Three hundred a year of this arm are needed to hold a waterjet's swivel beside an upright 18 mm post. It must swing by hand and lock, and a circlip on the post carries it while slack. Datum: the circlip's top, z = 0, on the post's axis. The swivel stands 59.5 mm away: a body 40 mm across and 34.5 high, its underside at z -5.5, with a hexagon of 24 mm across flats hanging below. A loose plate, 53 × 49 mm, clamps it from above with four M4 screws on a 36 mm square. A leak hole in the swivel, at z 16.75, opens into a groove round its body and must drain away from the operator, who stands on the right as one looks from the post to the swivel. The slide's holder below reaches 25 mm from the post along the arm, and at the lowest setting comes within 3.5 mm of the circlip's top. Behind the post, 35.4 mm from its axis, a lock nut stands on a collar 20 mm across, in the arm's working position 9.9 mm off the arm's centre line on the side away from the operator; at the lowest setting collar, nut and stud rise from z -1.5 to 20.5. The jet pushes up with 54 N. Wet and abrasive surroundings.

The arm must keep swivel and post parallel, so both bores are milled in one set-up from a 6061 block, anodised with the bores masked.

The swivel's pocket is 33.5 mm deep for a body of 34.5, so the plate clamps the body before it meets the block. A 32 mm hole in the floor lets the hexagon through, 27.7 mm over its corners, and leaves a 4 mm ledge. The block is 50 mm wide, with 5 mm of wall beside the pocket.

To support that ledge the block hangs 11 mm below the circlip. It does so only from 31 mm out, behind a 30° step, because nearer in it would strike the holder at the lowest setting.

At the post the arm is 34 mm wide and grips over 28 mm. A 2 mm slit and an M6 pinch screw lock it, with the screw's head sunk. A 3.1 mm hole carries leaks out on the far side.

At the lowest setting the arm's tail must swing past the lock nut's collar, which comes to 25.4 mm from the post's axis. Square corners would reach 28.6 mm and meet it after 5° of swing away from the operator, or 37° toward the operator, and the slide would have to be raised 21 mm before the arm was swung further. So the corners are rounded to 11 mm. The tail then reaches 24.4 mm, and clears the collar by 1 mm at the closest point of its swing. The pinch screw's head is sunk 9 mm to keep within the same reach; sunk only its own 6 mm, it would reach 26.2.

CAD program (build123d, mm):

```python
"""Head bracket. The post is at x = 0, the jet at ARM_REACH. The circlip's top, the brief's z = 0, is at z = ARM_Z here."""

from math import radians, tan
from build123d import *

POST_D = 18
ARM_REACH = 59.5
ARM_TAIL, ARM_W, ARM_Z = 23, 34, 150.5
TAIL_R = 11  # the tail and its screw's head keep within 24.4 of the post's axis, and so swing past the lock nut's collar
NECK_X, NECK_R, STEP_LEAN = 21, 7.5, 30
BLOCK_FROM, BLOCK_TO, BLOCK_W, BLOCK_Z, BLOCK_TOP = 31, 93, 50, 139.5, 178.5
STEP_X = BLOCK_FROM - (ARM_Z - BLOCK_Z) * tan(radians(STEP_LEAN))
PINCH_X, PINCH_Z, PINCH_SLIT = -15, 164.5, 2
PINCH_SINK_D, PINCH_SINK = 11, 9
CLAMP_PITCH = 36
SWIVEL_D = 40
SWIVEL_LIP = 32
SWIVEL_SEAT_Z = 145
COLLAR_Z = 164.5
THRUST_Z = 170
TOMMY_D = 3.1
TOMMY_Z = (COLLAR_Z + THRUST_Z) / 2
CLEAR = {2.5: 2.9, 3: 3.4, 4: 4.5, 5: 5.5, 6: 6.6, 8: 9}
BOTH = (-1, 1)
CUT = Mode.SUBTRACT
Y = Vector(0, 1, 0)


def rod(d, start, end, mode=Mode.ADD):
    """A round boss from one point to another."""
    way = Vector(end) - Vector(start)
    with Locations(Plane(start, z_dir=way)):
        Cylinder(d / 2, way.length, align=(Align.CENTER, Align.CENTER, Align.MIN), mode=mode)


def bore(d, start, end):
    rod(d, start, end, CUT)


def holes(d, places, way, depth):
    with Locations([Plane(at, z_dir=way) for at in places]):
        Cylinder(d / 2, depth, align=(Align.CENTER, Align.CENTER, Align.MIN), mode=CUT)


def axial_bore(d, z0, z1):
    bore(d, (0, 0, z0), (0, 0, z1))


def block(xs, ys, zs, mode=Mode.ADD):
    with Locations((sum(xs) / 2, sum(ys) / 2, sum(zs) / 2)):
        Box(abs(xs[1] - xs[0]), abs(ys[1] - ys[0]), abs(zs[1] - zs[0]), mode=mode)


CLAMP_SCREWS = [(i * CLAMP_PITCH / 2, j * CLAMP_PITCH / 2) for i in BOTH for j in BOTH]

with BuildPart() as part:
    with BuildSketch(Plane.XY.offset(BLOCK_Z)):
        half = [(-ARM_TAIL, ARM_W / 2), (NECK_X, ARM_W / 2), (BLOCK_FROM, BLOCK_W / 2), (BLOCK_TO, BLOCK_W / 2)]
        Polygon(*[(x, -y) for x, y in half], *half[::-1], align=None)
    extrude(amount=BLOCK_TOP - BLOCK_Z)
    fillet(part.edges().filter_by(Axis.Z).filter_by_position(Axis.X, NECK_X - 1, NECK_X + 1), NECK_R)
    fillet(part.edges().filter_by(Axis.Z).filter_by_position(Axis.X, -ARM_TAIL - 1, -ARM_TAIL + 1), TAIL_R)
    with BuildSketch(Plane.XZ):
        Polygon((-ARM_TAIL, BLOCK_Z), (BLOCK_FROM, BLOCK_Z), (STEP_X, ARM_Z), (-ARM_TAIL, ARM_Z), align=None)
    extrude(amount=BLOCK_W, both=True, mode=CUT)
    axial_bore(POST_D, BLOCK_Z, BLOCK_TOP)
    block((-ARM_TAIL, 0), (-PINCH_SLIT / 2, PINCH_SLIT / 2), (BLOCK_Z, BLOCK_TOP), CUT)
    bore(6, (PINCH_X, 0, PINCH_Z), (PINCH_X, -ARM_W / 2, PINCH_Z))
    with Locations(Plane((PINCH_X, ARM_W / 2, PINCH_Z), z_dir=Y)):
        CounterBoreHole(CLEAR[6] / 2, PINCH_SINK_D / 2, PINCH_SINK, ARM_W / 2)
    with Locations((ARM_REACH, 0, BLOCK_TOP)):  # the swivel's seat
        CounterBoreHole(SWIVEL_LIP / 2, SWIVEL_D / 2, BLOCK_TOP - SWIVEL_SEAT_Z)
        with Locations(CLAMP_SCREWS):
            Hole(2, 13)
    holes(TOMMY_D, [(ARM_REACH, 0, TOMMY_Z)], Y, BLOCK_W)  # the swivel's seal weeps here, away from the operator

result = part.part
```
